A small paddle on our pool cleaner must rise when the cleaner stops at a wall. Its lift comes from a sealed air chamber, and this is the chamber's main half. It should enclose 8.5 to 11 cm³; more would raise the paddle too early.

Datum: the chamber's axis and the paddle's web, on which the rim sits around a 49.4 mm hole. A 49 mm lid is welded to the rim first and then sits in that hole; its tongue is 45.6 mm across and 1.5 mm deep, its melting ridge on radius 23.7.

The paddle holds the chamber by two opposite clips, 9 mm wide, entered by a 24° twist, clockwise as one looks down on the chamber. Their undersides are 2 mm above the web, from radius 26.2 to 29.3, where a wall closes them. A quarter turn from them, at radius 24.8 to 25.8, two ridges 0.5 mm high should click home.

Depth 1.5 m, sun, chlorine. Quantity: 50,000 a year.

Air volume comes first. A bore of 45.8 mm and 6 mm deep encloses π/4 × 45.8² × 6 = 9.9 cm³, a little less once the lid's tongue is in. I mould the cup in ASA, for sun and so that it welds to a lid of the same plastic.

The rim is 2.9 mm wide because it has two jobs. Its inner 1.6 mm is the weld land. Outside that, two notches 0.65 mm deep take the paddle's ridges and stay clear of the seam.

Two lugs reach to radius 28.5. They are 1.85 mm high, which leaves 0.15 mm under the clips, and their leading edges slope at 20° so that they slide in as the cup is twisted.

The roof is 2 mm thick. At 1.5 m depth it sees about 0.75 × 0.015 × (22.9/2)² = 1.5 MPa. Everything draws from the mouth, notches included, so there are no slides.

CAD program (CadQuery, mm):

```python
"""Float cup, drawn mouth down. Its rim sits on the paddle's web at z = -1, not at z = 0."""

import math
import cadquery as cq

THIN_WALL = 2
THIN_ROOT = THIN_WALL / 2
DRAFT, SHUT_DRAFT = 1, 3.5  # the last where a mould's halves shut on each other
HALVES = (0, 180)
WEB_TOP = -1
FLOAT_D, FLOAT_TOP, FLOAT_WALL = 51.6, 7, 2
FLOAT_LID_D = 49
FLOAT_BORE = 45.8
CLIP_W = 9
LUG_R = 28.6
LUG_PLAY, LUG_LEAD, LUG_SLOPE = 0.15, 0.6, 20  # a lug's play under its clip, and its lead-in
DETENT, DETENT_CREST, DETENT_SLOPE, DETENT_PLAY = 0.5, 0.8, 30, 0.15  # the ridges that click into the float's rim


def tan(angle):
    return math.tan(math.radians(angle))


def peg(d, z0, z1, draft=DRAFT):
    """A round boss or hole, d across at z0 and narrowing toward z1."""
    return cq.Workplane("XY", origin=(0, 0, z0)).circle(d / 2).extrude(z1 - z0, taper=draft)


def float_detent(out):
    """A ridge under the float's rim or, larger by out, its notch. It lies a quarter turn from a clip, where the blade can bend to let it pass."""
    crest, top = DETENT_CREST / 2 + out, WEB_TOP + DETENT + out
    foot = crest + (top - WEB_TOP) / tan(DETENT_SLOPE)
    y0, y1 = FLOAT_LID_D / 2 + 0.3 - out, FLOAT_D / 2 + out
    ridge = (
        cq.Workplane("XY", origin=(0, (y0 + y1) / 2, WEB_TOP))
        .rect(4 * foot, y1 - y0)
        .extrude(top - WEB_TOP, taper=SHUT_DRAFT)
    )
    profile = (
        cq.Workplane("XZ")
        .polyline([(-foot, WEB_TOP), (foot, WEB_TOP), (crest, top), (-crest, top)])
        .close()
        .extrude(FLOAT_D, both=True)
    )
    return ridge.intersect(profile)


def float_lug():
    """Its leading edge, toward -y, slopes to slide under the clip."""
    half, top, root = CLIP_W / 2 + 0.1, WEB_TOP + THIN_WALL - LUG_PLAY, FLOAT_D / 2 - 1.5
    return (
        cq.Workplane("YZ", origin=(root, 0, 0))
        .polyline([
            (-half, WEB_TOP),
            (half, WEB_TOP),
            (half, top),
            (LUG_LEAD / tan(LUG_SLOPE) - half, top),
            (-half, top - LUG_LEAD),
        ])
        .close()
        .extrude(LUG_R - 0.1 - root)
    )


cup = peg(FLOAT_D, WEB_TOP, FLOAT_TOP).faces(">Z").edges().fillet(1.2)
for angle in HALVES:
    cup = cup.union(float_lug().rotate((0, 0, 0), (0, 0, 1), angle))
    cup = cup.cut(float_detent(DETENT_PLAY).rotate((0, 0, 0), (0, 0, 1), angle))

bore = peg(FLOAT_BORE, WEB_TOP, FLOAT_TOP - FLOAT_WALL).faces(">Z").edges().fillet(THIN_ROOT)

result = cup.cut(bore)
```
